Clear window for an LED navigation lamp on a rental drone's arm tip, the first thing to touch a wall when the propeller is folded back. It must survive knocks, keep out water jets and let the light be seen from the side as well as ahead.

Positions count from the front face of the bezel that holds it, z forward.
- Bezel: mouth 24.4 mm across, lip 1 mm thick, M27 × 0.75 thread behind it
- Seat: a metal rim at z −2.5, with a 22 × 1 O-ring just inside it
- Holder bore behind the seat: 22.3 mm
- Board top at z −6. Two M2 screw heads stand on it at y ±8.5, 3.8 mm across and 2 mm high

Sun, pesticide mist, up to 50 °C. 2,000 a year.

Knocks rule out acrylic. Sun and pesticide rule out plain polycarbonate: it yellows, and the solvents in many pesticides crack it under stress, as where the bezel clamps it. So the lens is a UV-stabilised clear polyamide (PA PACM12), which bears both and takes knocks too. It is moulded in a polished tool and gated on the flange's edge, where the bezel hides the mark.

The flange is 25.8 mm across and 1.5 mm thick, which exactly fills the room between rim and lip. Below it a 22 mm skirt centres the lens in the bore and carries the O-ring. The skirt is 1 mm thick and ends 0.3 mm above the board. Two notches, 4 mm wide and 2 deep, straddle the screw heads, so the lens can't turn far.

In front a dome, 24 mm across, rises 4.3 mm beyond the bezel, so light leaves sideways too. It is about 4 mm thick in the middle, where it gets hit. Seven grooves each way, 3.2 mm apart and about 0.3 deep, part the dome into facets, and their flanks throw some light to the side.

CAD program (CadQuery, mm):

```python
"""Lens, moulded in UV-stabilised clear polyamide (PA PACM12)."""

import math
import cadquery as cq

LAMP_H = 14.6
BEZEL_LIP = 1
LENS_FLANGE, LENS_SKIRT_D, LENS_SKIRT, LENS_NOTCH = (25.8, 1.5), 22, 3.2, (4, 2)
LENS_DOME_D, LENS_RIM, LENS_H = 24, 1, 4.3
LENS_BORE, LENS_CEILING, FACET_PITCH, FACET_LINES, FACET_DEPTH = 20, 0.2, 3.2, 7, 0.35
HOLDER_H = LAMP_H - BEZEL_LIP - LENS_FLANGE[1]


def both_sides(half):
    """A closed outline from the points of its right half."""
    return [*half, *((-a, b) for a, b in reversed(half))]


skirt, dome, bore, rise = LENS_SKIRT_D / 2, LENS_DOME_D / 2, LENS_BORE / 2, LENS_H - LENS_RIM
sphere, flange, seat = (dome**2 + rise**2) / (2 * rise), LENS_FLANGE[0] / 2, HOLDER_H - LAMP_H
half_angle = math.asin(dome / sphere) / 2
lens = (
    cq.Workplane("XZ")
    .polyline([(0, LENS_H), (0, LENS_CEILING), (bore - 1, LENS_CEILING), (bore - 0.15, LENS_CEILING - 0.8), (bore, seat - LENS_SKIRT), (skirt - 0.1, seat - LENS_SKIRT),
               (skirt, seat), (flange, seat), (flange - 0.05, -BEZEL_LIP), (dome + 0.1, -BEZEL_LIP), (dome, LENS_RIM)])
    .threePointArc((sphere * math.sin(half_angle), LENS_H - sphere + sphere * math.cos(half_angle)), (0, LENS_H))
    .close()
    .revolve(360, (0, 0, 0), (0, 1, 0))
)

# crossed grooves part the dome into facets
for turn, depth in ((0, FACET_DEPTH), (90, FACET_DEPTH - 0.05)):
    for k in range(FACET_LINES):
        x = (k - (FACET_LINES - 1) / 2) * FACET_PITCH
        radius = math.sqrt(sphere**2 - x**2)
        groove = (
            cq.Workplane("XY", origin=(0, 0, LENS_H - sphere))
            .polyline([(x, radius - depth), (x + 1, radius - depth + 1.2), (x - 1, radius - depth + 1.2)])
            .close()
            .revolve(180, (0, 0, 0), (1, 0, 0))
            .rotate((0, 0, 0), (0, 0, 1), turn)
        )
        lens = lens.cut(groove)

# two notches sit over the screw heads and keep the facets upright
width, depth = LENS_NOTCH
notches = (
    cq.Workplane("XZ")
    .polyline(both_sides([(width / 2 + 0.1, seat - LENS_SKIRT), (width / 2, seat - LENS_SKIRT + depth)]))
    .close()
    .extrude(LENS_DOME_D, both=True)
)

result = lens.cut(notches)
```
